Please design the flat arm that joins a small quadcopter's centre plate to one motor. Distances run outward from the aircraft's centre along the arm.

The arm lies on the centre plate and is held by two M1.4 screws at 25 mm, 2.5 mm either side of the centreline. A standoff beside its root reaches out to 22.4 mm. At the far end a motor 13 mm across has its axis at 62 mm and stands beside the arm's tip. It sits on a separate seat under the arm, held by two M1.4 screws at 53.3 mm, 2.3 mm either side. A leg below sends a tab 4.4 x 1.2 mm up through the arm, centred at 47.5 mm, to be bonded.

Motor thrust is 0.5 N upward. A hard landing pushes up with 5 N at 51 mm; count on no help from the leg. We need 8,000 a year, and the shop has no carbon laminate.

Landing decides the section. The 5 N acts 26 mm outside the root screws, so the moment there is 130 N mm. I take phenolic laminate 1.2 mm thick and 9 mm wide. Two 1.6 mm holes leave 5.8 mm, or 1.4 mm³, and 93 MPa. The laminate bears roughly 130, so the arm holds alone, with little to spare. Thrust gives only 0.5 x 37 / 1.4 = 13 MPa.

The root starts at 22.6 mm, 0.2 mm clear of the standoff. The tip is hollowed to a 6.8 mm radius about the motor's axis and so stays 0.3 mm from a 13 mm motor.

The tab's slot is 1.45 mm wide with a 4.4 mm straight part, so the square tab fits between the cutter's round ends, with room for epoxy. Two further slots, 5 x 2.2 mm, lie on the centreline. All of it is one flat outline, routed without tooling.

CAD program (CadQuery, mm):

```python
"""Arm. Along +x, about the middle of the aircraft."""

import cadquery as cq

MOTOR_RADIUS = 62
SHEET = 1.2
SCREW_HOLE = 1.6
ARM_WIDTH, ARM_ROOT, ARM_GAP = 9, 22.6, 0.3
ROOT_SCREWS = [(25, side * 2.5) for side in (1, -1)]
TIP_SCREWS = [(53.3, side * 2.3) for side in (1, -1)]
ARM_SLOTS, ARM_SLOT_LENGTH, ARM_SLOT_WIDTH = (32.1, 39.7), 5, 2.2
TAB_AT, TAB_LENGTH, TAB_PLAY = 47.5, 4.4, 0.25
MOTOR_D = 13

tab_width = SHEET + TAB_PLAY

outline = (
    cq.Workplane("XY", origin=(ARM_ROOT, 0, 0))
    .box(MOTOR_RADIUS - ARM_ROOT, ARM_WIDTH, SHEET, centered=(False, True, False))
    .cut(
        cq.Workplane("XY", origin=(MOTOR_RADIUS, 0, 0))
        .circle(MOTOR_D / 2 + ARM_GAP)
        .extrude(SHEET)
    )
    .edges("|Z")
    .fillet(0.5)
)

arm = (
    outline.copyWorkplane(cq.Workplane("XY"))
    .pushPoints([(x, 0) for x in ARM_SLOTS])
    .slot2D(ARM_SLOT_LENGTH, ARM_SLOT_WIDTH)
    .cutBlind(SHEET)
    .pushPoints([(TAB_AT, 0)])
    .slot2D(TAB_LENGTH + tab_width, tab_width)
    .cutBlind(SHEET)
    .pushPoints(ROOT_SCREWS + TIP_SCREWS)
    .circle(SCREW_HOLE / 2)
    .cutBlind(SHEET)
)

result = arm
```
